- Closes the nose of an oil-filled underwater motor, 80 mm across, and houses its pressure compensator.
- Datum: the outer face of the diaphragm's rim, as clamped.
- The motor's end has an M68 × 1.5 male thread from 1.5 to 12.5 mm behind the datum, and a stop shoulder at 15.5 mm.
- The rim, 65 mm across and 1.8 mm thick, must be pinched to 1.5 mm.
- The diaphragm rolls in a 54 mm bore. Its 46 mm piston reaches 14 mm ahead of the datum at mid stroke and moves 10 mm each way; it needs an end stop.
- A spring 20 mm across and 30 mm long at mid stroke pushes on the piston's crown, 2 mm ahead of the datum.
- Sea water must reach the diaphragm at any depth to 300 m. Water flows past the nose to a propeller.
- Ten a year.

Sea pressure stands on both sides of this cover, so it carries only the spring, the rim's clamping and, at the end of the stroke, the oil's push on the piston. That allows acetal, which doesn't corrode and turns to a smooth bore for the diaphragm to roll on.

The dome screws on until it meets the motor's shoulder. The depth of its seat, not the fitter's hand, then sets the pinch at 1.5 mm. Beyond the seat the 54 mm bore runs 24 mm deep and ends in a step. That is the piston's 14 mm plus 10 mm of stroke, so the piston lands there before the fold runs out.

A 22 mm pocket guides the spring, with its floor 32 mm from the seat. A 4 mm hole through the tip lets the sea in.

Outside, the dome continues the motor's 80 mm and rounds off with a 36 mm radius for the passing water. About 5.5 mm of wall remains at the step's corner.

The part in build123d (millimetres):

```python
"""Motor dome. The diaphragm rolls in its bore, and the piston lands on its step before the fold runs out.

The nose points to -z. The brief's datum, where the rim lies on the dome's seat, is at z = -61.5.
"""

import math
from build123d import *

LEAD = -0.5  # lead-in chamfer; in an outline a negative edge is a chamfer and a positive one a radius
MOTOR_D = 80
BULKHEAD_L = 46
DOME_THREAD = 68
DOME_THREAD_L = 14
DIAPHRAGM_T = 1.5
DIAPHRAGM_BORE = 54
DIAPHRAGM_STROKE = 10
PISTON_L = 14
PISTON_CROWN = 2
SPRING_D = 20
SPRING_L = 30


def outline(corners, plane=Plane.XY):
    """A sketch through corners (x, y) or (x, y, edge)."""
    spots, ends = [Vector(c[0], c[1]) for c in corners], []
    for k, (corner, spot) in enumerate(zip(corners, spots)):
        edge = corner[2] if len(corner) > 2 else 0
        back, on = (spots[k - 1] - spot).normalized(), (spots[(k + 1) % len(spots)] - spot).normalized()
        half = math.radians(back.get_angle(on)) / 2
        setback = edge / math.tan(half) if edge > 0 else -edge
        crest = spot + (back + on).normalized() * (edge / math.sin(half) - edge) if edge > 0 else None
        ends.append((spot + back * setback, crest, spot + on * setback))
    with BuildSketch(plane) as sketch:
        with BuildLine():
            for k, (first, crest, last) in enumerate(ends):
                if (first - ends[k - 1][2]).length > 1e-6:
                    Line(ends[k - 1][2], first)
                if crest is not None:
                    ThreePointArc(first, crest, last)
                elif (last - first).length > 1e-6:
                    Line(first, last)
        make_face()
    return sketch.sketch


def section(steps):
    """The half section of a turned piece, through (diameter, z) or (diameter, z, edge)."""
    return outline([(s[0] / 2, *s[1:]) for s in steps], Plane.XZ)


DOME_SEAT = -BULKHEAD_L - DOME_THREAD_L - DIAPHRAGM_T
SPRING_Z = DOME_SEAT - PISTON_CROWN - SPRING_L

tip, r, step = DOME_SEAT - MOTOR_D / 2, MOTOR_D / 2 - 4, DOME_SEAT - PISTON_L - DIAPHRAGM_STROKE
with BuildPart() as dome:
    revolve(section([(4, tip), (MOTOR_D, tip, r), (MOTOR_D, -BULKHEAD_L, LEAD), (DOME_THREAD, -BULKHEAD_L), (DOME_THREAD, DOME_SEAT + 4), (DOME_THREAD + 0.6, DOME_SEAT + 4),
                     (DOME_THREAD + 0.6, DOME_SEAT), (DIAPHRAGM_BORE, DOME_SEAT, LEAD), (DIAPHRAGM_BORE, step), (SPRING_D + 2, step, LEAD),
                     (SPRING_D + 2, SPRING_Z), (4, SPRING_Z)]), Axis.Z)  # the sea reaches the diaphragm through the tip

result = dome.part
```
